A heat press is closed by pulling a cross grip that runs between two side arms. This is the arm that drives the shaft.

1. The steel shaft is 20 mm in diameter and ends flat, 91 mm from the machine's centre plane. The part is fixed there for good and must pass on all the torque.
2. The grip is a 16 mm rod, held by an M6 screw through this part. With the press open, its axis lies 179 mm behind the shaft's and 217 mm above.
3. The shaft turns 130 degrees, bringing the grip forward and down.
4. Pull at the grip: 200 N at worst, possibly all at this side.
5. The shroud's side stands 84 mm from the centre plane; stay outside it.
6. It is handled all day, so no sharp edges.

Build rate: 2,000 a year.

The grip is 281 mm from the shaft, so the joint sees 200 x 0.281 = 56 Nm. It never has to come apart, so I weld it. I use 6 mm S355 plate, laser cut, tumbled to take off the edges, and powder coated after welding. Lying flat against the shaft's end, it stays 7 mm outside the shroud.

The hub is a 52 mm disc without a hole, which leaves up to 16 mm of land round the shaft for the seam. From there the blade narrows in two smooth arcs to a 28 mm round end with a 6.6 mm hole for the grip's screw. Halfway along it is 32 mm wide: 200 N x 141 mm over 1,024 mm³ gives about 27 MPa.

A tapered slot takes metal from the middle of the wide part, where it adds little stiffness. It starts 20 mm from the shaft's axis, leaving 10 mm for the seam.

CAD program (FreeCAD, mm):

```python
"""Near lever."""

import FreeCAD as App
import Part
from FreeCAD import Vector

CLEAR = {3: 3.4, 4: 4.5, 5: 5.5, 6: 6.6, 8: 9, 16: 17.5}  # clearance holes, ISO 273
LEVER_T = 6
LEVER_HUB = 26
LEVER_END = 14
LEVER_TIP = (-179, 217)
LEVER_ARCS = (400, 280)
LEVER_SLOT, LEVER_SLOT_ARCS = (((-25, 13), 8), ((-98, 76), 3)), (280, 280)


def horn(root, tip, arcs):
    """Two circles (centre, radius) joined by a convex and a concave tangent arc."""
    (a, ra), (b, rb) = (Vector(*root[0]), root[1]), (Vector(*tip[0]), tip[1])
    span, along = (b - a).Length, (b - a).normalize()
    turn = 1 if along.y > 0 else -1
    sides = []
    for radius, way in zip(arcs, (1, -1)):
        da, db = radius - way * ra, radius - way * rb
        foot = (da**2 - db**2 + span**2) / (2 * span)
        rise = turn * (da**2 - foot**2) ** 0.5
        centre = a + along * foot + Vector(along.y, -along.x) * rise
        sides.append([centre + (p - centre).normalize() * radius for p in (a, (a + b) * 0.5, b)])
    edges = [
        Part.Arc(sides[0][0], sides[0][1], sides[0][2]).toShape(),
        Part.Arc(sides[0][2], b + along * rb, sides[1][2]).toShape(),
        Part.Arc(sides[1][2], sides[1][1], sides[1][0]).toShape(),
        Part.Arc(sides[1][0], a - along * ra, sides[0][0]).toShape(),
    ]
    return Part.Face(Part.Wire(edges))


lever = horn(((0, 0), LEVER_HUB), (LEVER_TIP, LEVER_END), LEVER_ARCS).extrude(Vector(0, 0, LEVER_T))
lever = lever.cut(horn(*LEVER_SLOT, LEVER_SLOT_ARCS).extrude(Vector(0, 0, LEVER_T)))
lever = lever.cut(Part.makeCylinder(CLEAR[6] / 2, LEVER_T, Vector(*LEVER_TIP)))

result = lever
Part.show(result)
```
